An electric cylinder that lifts a robot's implements pushes rearward with up to 10 kN, and this piece anchors its front eye to the frame. With the eye's centre as datum, the pin is 16 mm, the cylinder's fork leaves a slot 9 mm wide and 26 mm deep toward the rear, and the frame beam to weld to, 80 mm wide and 200 high, has its top 75 mm below and its centre 127 mm behind. The cylinder swings down by up to 8 degrees toward the rear, and from 30 mm behind the pin its body hangs 28 mm below its axis; 20 pieces are needed a year, for outdoor use.

The fork's 9 mm slot allows one 8 mm plate, so I cut the lug from S355 by laser, with no bending. Pin pressure is 10,000 / (16 · 8) = 78 MPa.

The push acts 75 mm above the beam and tries to tip the lug forward. A foot on the beam's top alone would put all of that into a 70 mm weld. So the plate also reaches 194 mm down the beam's front face, almost to its bottom, and the weld gets a long lever.

The neck under the eye is the weakest place. Square to its sloping front edge it is 33.5 mm wide, with its middle 43 mm below the pin: 10,000 · 43 / (8 · 33.5² / 6) = 287 MPa. The push also pulls along the sloping neck, which adds some 13, so about 300 MPa stand against a yield of 355. That holds, but with a margin of only 1.2. Rounded inner corners keep a notch away from there.

Behind the neck the foot drops to 12 mm above the beam at its end, which keeps it clear of the cylinder's body at its steepest.

CAD program (build123d, mm):

```python
"""Ram lug, drawn flat about its eye's centre: x points forward, y up."""

from build123d import *

WHEELBASE = 1850
LEG_Y = WHEELBASE / 2
BEAM = (80, 200, 3)
BEAM_Z = 710
ARM = (70, 180, 2.5)
BEAM_Y = LEG_Y + (BEAM[0] - ARM[0]) / 2 - BEAM[2]
BEAM_TOP = BEAM_Z + BEAM[1] / 2
ANCHOR = (-800, 885)


def outline(corners, r=0):
    """A polygon with rounded corners; a third number gives a corner a radius of its own."""
    with BuildSketch() as sketch:
        Polygon(*[c[:2] for c in corners], align=None)
        for c in corners:
            if radius := (c[2] if len(c) > 2 else r):
                fillet(sketch.vertices().sort_by_distance((c[0], c[1], 0))[0], radius)
    return sketch.sketch


def plate(sketch, t):
    extrude(sketch, t / 2, both=True)


def holes(d, spots=((0, 0),)):
    with Locations(*spots):
        Hole(d / 2)


y, z = -BEAM_Y - ANCHOR[0], BEAM_TOP - ANCHOR[1]
with BuildPart() as p:
    plate(outline([(y - 30, z), (y + 40, z), (y + 40, z - 194), (y + 55, z - 194), (20, -25, 10), (20, 20, 18), (-18, 20, 16), (-20, -41, 8), (y - 30, z + 12, 5)]), 8)
    holes(16)

result = p.part
```
